- Fixed plate beside each end of a thermal cycler's lid hinge. It stops the lid at 92° open; the right-hand one also holds the pivot of a link that folds the handle.
- Datum: hinge axis; angles from the rear over the top; mm.
- Hinge shaft: 10 diameter, 7 across upright flats. A sleeve of 13 outside diameter presses the plate against the shaft's shoulder.
- Stop: a screw head on the lid, 7 diameter, at radius 14.5. It stands at 182° with the lid shut and at 90° fully open. The shut lid rests on a soft skirt, not on this plate.
- Stop load: 40 N × 209 / (2 × 14.5) = 290 N per plate.
- Link pivot: 4 mm pin at radius 13.5, 50°, loaded with up to 270 N.
- The link runs 6.4 outside the shaft's shoulder.
- Two per instrument: 8,000 a year.

All the plate's work lies in its outline, so it is laser-cut from 3 mm galvanised steel and stays flat. One flat shape also serves both sides; on the left the pin hole is simply unused.

The plate is a disc of 17 mm radius with a gap from 76° to 199°, in which the lid's screw head travels. At 92° open the head's edge reaches 90 - 14 = 76° and meets the first horn. With the lid shut it stays 3° short of the other horn, about 0.8 mm, so the lid can settle on its skirt.

Inside the gap the hub keeps a radius of 10.5 mm, 0.5 mm clear of the head. Its bore has flats 7.1 mm apart, which pass the stop's torque into the shaft.

The 4 mm pin hole sits in a boss of 4.6 mm radius, which leaves 2.6 mm of steel round the pin.

CAD program (FreeCAD, mm):

```python
"""Anchor. Keyed to the fixed hinge shaft. The head of the lid's stop screw meets one horn when the lid is open, and stays clear of the other."""

from math import asin, cos, degrees, radians, sin
import FreeCAD as App
import Part
from FreeCAD import Vector

LID_OPEN = 92
SHAFT_D = 10
FLATS = 7
PIN_D = 4
CAM_T = 3
ANCHOR_R = 13.5
ANCHOR_ANGLE = 50
STOP_R = 14.5
STOP_ANGLE = 182
STOP_CLEAR = 3
STOP_HEAD = 7


def polar(r, angle):
    return Vector(r * cos(radians(angle)), r * sin(radians(angle)), 0)


def double_d(d, flats, height):
    section = Part.makeBox(flats, 2 * d, height, Vector(-flats / 2, -d, 0))
    return Part.makeCylinder(d / 2, height).common(section)


half = degrees(asin(STOP_HEAD / 2 / STOP_R))
shut, opened = STOP_ANGLE + half + STOP_CLEAR, STOP_ANGLE - LID_OPEN - half

# The horns are the two ends of a sector that runs from shut round to opened
sector = Part.makeCylinder(17, CAM_T, Vector(0, 0, 0), Vector(0, 0, 1), 360 - (shut - opened))
sector = sector.rotated(Vector(0, 0, 0), Vector(0, 0, 1), shut)

pin = polar(ANCHOR_R, ANCHOR_ANGLE)
boss = Part.makeCylinder(4.6, CAM_T, pin)
hub = Part.makeCylinder(10.5, CAM_T)

anchor = sector.multiFuse([boss, hub]).removeSplitter()
anchor = anchor.cut(Part.makeCylinder(PIN_D / 2, CAM_T, pin))
anchor = anchor.cut(double_d(SHAFT_D + 0.1, FLATS + 0.1, CAM_T))

result = anchor.removeSplitter()
Part.show(result)
```
